Five a year are needed of the part that stands a robot's lifting mast on its open-topped body and closes the deck there.

In mm; x from the centreline, y rearward from the front column's axis:

- Body: side lips with M6 threads at x ±172, y -45.5, 49.5 and 149.5. The body is 380 wide; neighbouring covers end at y -56.5 and 167.5.
- Two columns, 70 x 35, at y 0 and 144, each with M8 threads in its end at x ±17.5. Leads rise inside the front one, through a 14 hole.
- Ledges under the front and rear edges, held by M3 screws from below at x ±48 and ±140, 7 in from each edge.
- Cable glands: M16 at (142, -11.5); M20 at (-138, 132.5), (-146, 92.5), (-146, 51.5), (112, 104.5), (98, -25.5).
- M4 screws from above: a sensor at (-82, -49.5) and (-82, 42.5), a camera bracket at (-145, -19.5) and (-129, -19.5).
- Hard braking tips the mast with 46 N m.
- Water drips on it.

The plate must bridge 344 mm between the lips' screws and hold threads, so I choose 8 mm 6061-T6. It is laser cut, drilled and tapped, chamfered and anodised.

- Braking pulls on one column with 46 / 0.144 = 320 N. In mid-span that gives 320 x 344 / 4 = 27.5 N m. If 100 mm of the plate's depth works, less the 14 mm lead hole, the stress is about 30 MPa.
- At 383 x 222 mm it laps 1.5 mm over each side of the body and leaves a 1 mm seam to each cover.
- The columns' screws come from below through 9 mm holes, so the mast is built on the bench and set on as one.
- Glands and M4 screws thread straight into the plate, without nuts inside the body.
- The ledges' M3 threads are blind. About 2.4 mm of plate stays over them, 1.6 mm at the tip of the drill's point, and no water gets through.

CAD program (CadQuery, mm):

```python
"""Mast foot, with its underside on z 0. Here y 0 lies 254.5 behind the front column's axis."""

import cadquery as cq

PITCH = {2: 0.4, 2.5: 0.45, 3: 0.5, 4: 0.7, 5: 0.8, 6: 1, 8: 1.25, 16: 1.5, 20: 1.5}
CORE = {2: 1.6, 2.5: 2.05, 3: 2.5, 4: 3.3, 5: 4.2, 6: 5, 8: 6.8, 16: 14.5, 20: 18.5}
CLEAR = {2: 2.3, 2.5: 2.8, 3: 3.4, 4: 4.5, 5: 5.5, 6: 6.6, 8: 9}
LEDGE_TAP = 4.8
LEDGE_PITCHES = 1.6  # drilled so much deeper, so that the deck stays shut over them
HALF = 190
LIP_SCREW_X = 172
DECK_LAP = 1.5
LEDGE_UNDER = 14
LEDGE_SCREW_X = (-140, -48, 48, 140)
FOOT_SCREW_Y = (-300, -205, -105)
UNIT_EAR = 6
FOOT_T, FOOT_Y = 8, (-310, -88)
COLUMN_D = 35
COLUMN_Y = (-254.5, -110.5)
SLOT_X = COLUMN_D / 2
DUCT_D = 14
GLANDS = {"arm": ((142, -266), 16), "lift": ((-138, -122), 20), "encoder": ((-146, -162), 20), "camera": ((-146, -203), 20), "limit": ((112, -150), 20), "inertial": ((98, -280), 20)}  # M20: split, and the hole passes a USB-A plug
INERTIAL_AT, INERTIAL_BOX = (-82, -258), (80, 48, 26)
STALK_AT = (-137, -296, 336)
STALK_FOOT = (STALK_AT[0], STALK_AT[1] + 22)


def drill(body, spots, d, depth):
    """Holes that go up from the underside."""
    return body.cut(cq.Workplane("XY").pushPoints(spots).circle(d / 2).extrude(depth))


def tap(body, spots, d, depth, pitches=3):
    """Blind threads, drilled so many pitches deeper."""
    body = drill(body, spots, d, depth)
    return drill(body, spots, CORE[d], depth + pitches * PITCH[d])


COLUMN_SCREWS = [(x, y) for y in COLUMN_Y for x in (-SLOT_X, SLOT_X)]
FOOT_SCREWS = [(s * LIP_SCREW_X, y) for s in (1, -1) for y in FOOT_SCREW_Y]
INERTIAL_SCREWS = [(INERTIAL_AT[0], INERTIAL_AT[1] + s * (INERTIAL_BOX[0] / 2 + UNIT_EAR)) for s in (1, -1)]
STALK_SCREWS = [(STALK_FOOT[0] + x, STALK_FOOT[1]) for x in (-8, 8)]
LEDGE_SCREWS = [(x, y) for y in (FOOT_Y[0] + LEDGE_UNDER / 2, FOOT_Y[1] - LEDGE_UNDER / 2) for x in LEDGE_SCREW_X]

foot = (
    cq.Workplane("XY")
    .center(0, sum(FOOT_Y) / 2)
    .rect(2 * (HALF + DECK_LAP), FOOT_Y[1] - FOOT_Y[0])
    .extrude(FOOT_T)
    .edges("|Z")
    .fillet(3)
)
for spots, d in (
    (FOOT_SCREWS, CLEAR[6]),
    (COLUMN_SCREWS, CLEAR[8]),
    ([(0, COLUMN_Y[0])], DUCT_D),
    (INERTIAL_SCREWS + STALK_SCREWS, 4),
    *[([spot], d) for spot, d in GLANDS.values()],
):
    foot = drill(foot, spots, d, FOOT_T)
foot = tap(foot, LEDGE_SCREWS, 3, LEDGE_TAP, LEDGE_PITCHES)

result = foot
```
